- 400 lids a year are needed for the box on a welding robot's base that holds its position-sensor board.
- The box's rim is flat, 156 by 102 mm outside with 12 mm corners.
- From the rim's centre, four M4 threads, 10 mm deep, stand on a 136 by 82 mm rectangle. The screws are M4x12.
- A foam seal lies on the rim. Steel rings, 8 mm outside, hold the lid 1 mm above it.
- Nothing may reach down past the rim: the space below belongs to plugs and leads.
- Load: the foam's push between the screws, and a fitter's hand.
- Surroundings: spatter, grinding dust, splashes; IP54.

A flat plate does this job, since the rim is flat and the room below it is taken. It has the rim's own outline, so no edge stands out to catch a sleeve or collect dust.

The foam pushes up between screws that stand up to 136 mm apart, and a lid that bows there lets dust in. I take 3 mm sheet: stiffness goes with the cube of thickness, so it is eight times as stiff as 1.5 mm. An M4x12 screw then still has 12 − 3 − 1 = 8 mm in its thread.

Aluminium 5052 won't rust where paint is knocked off an edge. The sheet is laser cut with four 4.5 mm holes and painted. There is no bend and no thread, and 400 a year doesn't call for a stamping tool.

The part in CadQuery (millimetres):

```python
"""Box lid."""

import cadquery as cq

BOX = (156, 102)
BOX_SCREWS = (136, 82)
LID_THICK = 3.04

CLEARANCE = {3: 3.4, 4: 4.5, 5: 5.5, 6: 6.6, 8: 9, 10: 11, 16: 18}


lid = (
    cq.Workplane("XY")
    .box(*BOX, LID_THICK, centered=(True, True, False))
    .edges("|Z")
    .fillet(12)
    .faces(">Z")
    .workplane(origin=(0, 0, LID_THICK))
    .rarray(*BOX_SCREWS, 2, 2)
    .hole(CLEARANCE[4])
)

result = lid
```
